A robot's forearm consists of two servos lying end to end between a pair of plates, whose inner faces are 21 mm apart. The outputs are at the outer ends, 83 mm apart. Each servo's case measures 40.4 x 19.8 mm, with its output 10.2 mm from the middle, and passes through the plates. Its M3 flange holes lie on 49 x 10 mm round the case's middle; spacers between the plates use the outer ones. On the case's centre line, flange ribs span 48.4 mm and a lead grommet 3.8 mm wide stands 3 mm out at the output end. The elbow puts in up to 1.18 N m. Past the wrist axis, another servo swings by at a radius of 31.5 mm. The shop needs 2,000 a year for indoor use.

Both plates can be the same piece if each has a full window for each servo. The windows are 41 x 20.4 mm, 0.3 mm clear all round, and a notch 50 mm long and 4.2 mm wide across each lets the ribs and the grommet through.

A width of 30 mm leaves 4.8 mm of metal beside the windows. With 3 mm sheet the section modulus there is 308 mm³, so 1.18 N m on one plate gives 3.8 MPa. The ends run 20.5 mm past the axes, which keeps 4.3 mm of metal outside the outer screw holes. With 12 mm corners the end sweeps a radius of 21 mm, well inside the 31.5 mm.

The outline and all holes, including a 3.2 mm hole at mid-length, are laser cut in 5052-H32 aluminium, with no bending or machining.

CAD program (OpenSCAD, mm):

```openscad
// Forearm plate.

$fn = 96;

PLATE = 3;
CLEAR_M3 = 3.2;
SERVO_OFFSET = 10.2;
SERVO_HOLES_L = 49;
SERVO_HOLES_W = 10;
WINDOW_L = 41;
WINDOW_W = 20.4;
NOTCH_L = 50;
NOTCH_W = 4.2;
FORE_L = 83;
FORE_W = 30;
FORE_END = 20.5;
FORE_R = 12;

function corners(length, width, centre = [0, 0]) =
    [for (i = [-1, 1], j = [-1, 1]) centre + [i * length / 2, j * width / 2]];

FLANGE_HOLES = corners(SERVO_HOLES_L, SERVO_HOLES_W, [-SERVO_OFFSET, 0]);

module rounded_rectangle(length, width, r) {
    offset(r = r)
        square([length - 2 * r, width - 2 * r], center = true);
}

// Window for a standard servo, with notches for its ribs and lead, and its four holes; the origin is the output.
module servo_window() {
    translate([-SERVO_OFFSET, 0]) {
        rounded_rectangle(WINDOW_L, WINDOW_W, 0.5);
        rounded_rectangle(NOTCH_L, NOTCH_W, 1);
    }
    for (p = FLANGE_HOLES)
        translate(p)
            circle(d = CLEAR_M3);
}

module plate() {
    linear_extrude(PLATE)
        difference() {
            translate([-FORE_L / 2, 0])
                difference() {
                    rounded_rectangle(FORE_L + 2 * FORE_END, FORE_W, FORE_R);
                    circle(d = CLEAR_M3);
                }
            servo_window();
            translate([-FORE_L, 0])
                rotate(180)
                    servo_window();
        }
}

plate();
```
